Lead note: drive wheel body for a robotic mower, 60,000 a year. Measure from the outer face inward along the axle.

A soft TPE tread is moulded directly onto it, 40 mm wide and 204 mm across its lugs, with a base 184 mm across. The 12 mm steel shaft comes from inside and ends 18 mm from the outer face. A 4 × 20 mm spring pin crosses it at 45.5 mm and carries the torque. The fixed motor mount ends at 52 mm, within 17 mm of the axis. A dished cap, 166 mm across, closes the outside. It takes five 2.9 mm screws from inside on an 84 mm circle, and its foot stands 12.5 mm deep.

The worst loads are 80 N on the tread and 6 N m from the motor. It runs in mud, wet grass and sun.

The tread decides the material: a PP-based TPE fuses to polypropylene, and 30 % glass gives the stiffness. The body is injection moulded along its axle.

A 3 mm web stands 14 mm inside the outer face and leaves the recess for the cap. Ten tapered ribs on its inner side tie hub and rim together and pass 18° to each side of the cap's screws. Five pads 1.5 mm high carry the cap clear of the web.

The hub is 20 mm across and ends at 51 mm, 1 mm short of the mount. At 6 N m the pin presses with 6 / 0.016 = 375 N on each side of the hub, over 4 × 4 mm, or 23 MPa. Bore and pin hole must line up with the shaft, so the bore is cored small, then drilled and reamed to 12 mm, and the pin hole drilled in the same jig.

The model, in CadQuery:

```python
"""Wheel.

z runs outward along the axle from 0 at the outer face, so depths inward are negative. WHEEL_Y (the outer face), PIN_Y and HUB_Y are measured from the mower's middle.
"""

import math
import cadquery as cq

DRAFT = 1.0
ROOT = 1.5
SMALL_CLEAR = 3.2
SMALL_BOSS = 6.4
WHEEL_Y = 175
WHEEL_W = 40
RIM_R = 87
SPOKES = 5
WHEEL_CAP_R = 82
WHEEL_WEB = -14
WHEEL_CAP_SCREW_R = 42
WHEEL_CAP_FOOT = WHEEL_WEB + 1.5  # the cap stands on five pads, so that the gate under its rim is clear of the web
SHAFT_D = 12
PIN_D = 4
PIN_Y = 129.5
HUB_Y = 124
WALL = 3


def slope(degrees):
    return math.tan(math.radians(degrees))


def cap_screws(z0, z1, d, draft):
    """Round bosses or holes of diameter d at z0, narrowing toward z1."""
    high = z1 - z0
    peg = cq.Solid.makeCone(d / 2, d / 2 - high * slope(draft), high)
    return (
        cq.Workplane("XY", origin=(0, 0, z0))
        .polarArray(WHEEL_CAP_SCREW_R, 0, 360, SPOKES)
        .eachpoint(lambda loc: peg.moved(loc), useLocalCoordinates=True)
    )


def rib_root(edge):
    """Whether the edge is one at which a rib meets the web, the hub or the rim."""
    c = edge.Center()
    pitch = 180 / SPOKES
    radius = math.hypot(c.x, c.y)
    turn = math.degrees(math.atan2(c.y, c.x)) % pitch - pitch / 2
    crest = edge.geomType() == "LINE" and c.z < back - 1
    return radius > 9 and abs(radius * math.sin(math.radians(turn))) < 1.3 and not crest


web, back, hub = WHEEL_WEB, WHEEL_WEB - WALL, HUB_Y - WHEEL_Y

# web, rim and hub
wheel = (
    cq.Workplane("XZ")
    .polyline([
        (0, web),
        (WHEEL_CAP_R + 1.2, web),
        (WHEEL_CAP_R + 1.5, 0),
        (RIM_R - 0.3, 0),
        (RIM_R, -WHEEL_W / 2),
        (RIM_R - 0.3, -WHEEL_W),
        (RIM_R - 3, -WHEEL_W),
        (RIM_R - 3.5, back),
        (10.4, back),
        (10, hub),
        (0, hub),
    ])
    .close()
    .revolve(360, (0, 0, 0), (0, 1, 0))
)
wheel = (
    wheel.edges("%CIRCLE")
    .filter(lambda e: back - 0.1 < e.Center().z < web + 0.1)
    .fillet(ROOT)
)

# ribs behind the web
rib = (
    cq.Workplane("YZ", origin=(9, 0, 0))
    .polyline([(-1.2, back + 1), (1.2, back + 1), (0.9, -WHEEL_W + 3), (-0.9, -WHEEL_W + 3)])
    .close()
    .extrude(RIM_R - 2 - 9)
)
for k in range(2 * SPOKES):
    wheel = wheel.union(rib.rotate((0, 0, 0), (0, 0, 1), 18 + 180 / SPOKES * k))
wheel = wheel.edges().filter(rib_root).fillet(WALL / 4)

# pads and screw holes for the cap
wheel = wheel.union(cap_screws(web - 1, WHEEL_CAP_FOOT, SMALL_BOSS + 0.6, DRAFT))
wheel = wheel.cut(cap_screws(back - 1, WHEEL_CAP_FOOT + 1, SMALL_CLEAR, -0.5))

# shaft bore, chamfered at the hub's end, and the pin's hole across it
bore = (
    cq.Workplane("XZ")
    .polyline([
        (0, hub),
        (SHAFT_D / 2 + 0.6, hub),
        (SHAFT_D / 2, hub + 0.6),
        (SHAFT_D / 2, 0),
        (0, 0),
    ])
    .close()
    .revolve(360, (0, 0, 0), (0, 1, 0))
)
pin = cq.Workplane("YZ").center(0, PIN_Y - WHEEL_Y).circle(PIN_D / 2).extrude(12, both=True)

result = wheel.cut(bore).cut(pin)
```
